- Spur wheel in a film stretcher's drive: one sits on the motor, a like one on the slow roller. 300 a year.
- Both shafts are 12 mm with a 4 × 4 × 12 key, and end 15.5 beyond a shoulder. A washer and end screw clamp the wheel there.
- The two wheels run at 66 mm centres, at equal speed.
- One also drives a 36-tooth wheel, module 1.5, 20° pressure angle, at 60 mm centres. Its teeth lie 4 to 16 from the shoulder.
- A fixed ring with a 30 mm opening surrounds the shaft up to 2 from the shoulder.
- Up to 6 N m at the shaft, 180 N at the teeth, 262 rpm.
- Greased at assembly, closed in, not serviced.

Centres of 66 mm at equal speed, in module 1.5, mean 44 teeth. That also fits the other wheel: 1.5 × (44 + 36) / 2 = 60 mm.

The teeth are 12 mm wide, to match the neighbour. At 180 N the root sees about 180 / (12 × 1.5 × 0.39) = 26 MPa, so strength is no issue. Wear is, with one filling of grease, hence C45, hobbed and hardened. Teeth are thinned by 0.12 mm for backlash.

A hub 24 mm across and 4 mm long lifts the teeth clear of the fixed ring by 2 mm and passes inside its opening. Hub and teeth add up to 16 mm, half a millimetre more than the shaft, so the washer clamps the gear and not the shaft's end.

The keyway is broached right through, 2 mm deep, which leaves 4 mm of hub above it.

The part in build123d (millimetres):

```python
"""Large gear. One turns the slow roller, the other sits on the motor."""

from math import acos, cos, degrees, pi, radians, sin, tan
from build123d import *

def polar(r, angle, centre=(0, 0)):
    return (centre[0] + r * cos(radians(angle)), centre[1] + r * sin(radians(angle)))


BREAK = 0.5  # lead-in on turned ends
MODULE = 1.5
LARGE_TEETH = 44
BACKLASH = 0.12
GEAR_BORE = 12
GEAR_HUB_D = 24
GEAR_HUB_L = 4
GEAR_W = 12
GEAR_KEY = (4, 2.5, 12)
KEYWAY_TOP = 8
KEYWAY_R = 0.5
CUT = Mode.SUBTRACT


def outline(points, r=0):
    with BuildSketch() as s:
        Polygon(*points, align=None)
        if r:
            fillet(s.vertices(), r)
    return s.sketch


def rectangle(w, h, r=0, wall=0):
    with BuildSketch() as s:
        RectangleRounded(w, h, r) if r else Rectangle(w, h)
        if wall:
            RectangleRounded(w - 2 * wall, h - 2 * wall, r - wall, mode=CUT)
    return s.sketch


def prism(sketch, z0, z1, plane=Plane.XY, mode=Mode.ADD):
    extrude(plane.offset(z0) * sketch, amount=z1 - z0, dir=plane.z_dir, mode=mode)


def turned(profile, place=Location(), mode=Mode.ADD):
    """Revolves (diameter, z) points about z."""
    add(place * Solid.revolve((Plane.XZ * outline([(d / 2, z) for d, z in profile])).face(), 360, Axis.Z), mode=mode)


def solid_of(outside, inside=None):
    turned(outside + (inside[::-1] if inside else [(0, outside[-1][1]), (0, outside[0][1])]))


GEAR_HUB = [(GEAR_HUB_D, 0), (GEAR_HUB_D, GEAR_HUB_L - 1), (GEAR_HUB_D + 2, GEAR_HUB_L)]
GEAR_BORE_PROFILE = [(GEAR_BORE + 2 * BREAK, 0), (GEAR_BORE, BREAK), (GEAR_BORE, GEAR_HUB_L + GEAR_W)]


def spur_teeth(teeth, z):
    """An involute spur wheel that stands on z"""
    pitch, pressure = MODULE * teeth / 2, radians(20)
    base, tip, root = pitch * cos(pressure), pitch + MODULE, pitch - 1.25 * MODULE
    involute = lambda a: tan(a) - a
    half = lambda r: degrees((pi * MODULE / 2 - BACKLASH) / (2 * pitch) + involute(pressure) - involute(acos(min(base / r, 1))))
    radii = [root + (tip - root) * k / 5 for k in range(6)]
    with BuildSketch() as s:
        with BuildLine():
            for k in range(teeth):
                at = 360 * k / teeth
                rise, fall = ([polar(r, at + way * half(r)) for r in radii] for way in (-1, 1))
                Spline(*rise)
                ThreePointArc(rise[-1], polar(tip, at), fall[-1])
                Spline(*fall)
                ThreePointArc(fall[0], polar(root, at + 180 / teeth), polar(root, at + 360 / teeth - half(root)))
        make_face()
    prism(s.sketch, z, z + GEAR_W)


teeth = LARGE_TEETH

with BuildPart() as p:
    spur_teeth(teeth, GEAR_HUB_L)
    solid_of(GEAR_HUB)
    turned([(0, 0), *GEAR_BORE_PROFILE, (0, GEAR_HUB_L + GEAR_W)], mode=CUT)
    prism(Pos(KEYWAY_TOP / 2, 0) * rectangle(KEYWAY_TOP, GEAR_KEY[0], KEYWAY_R), 0, GEAR_HUB_L + GEAR_W, mode=CUT)

result = p.part
```
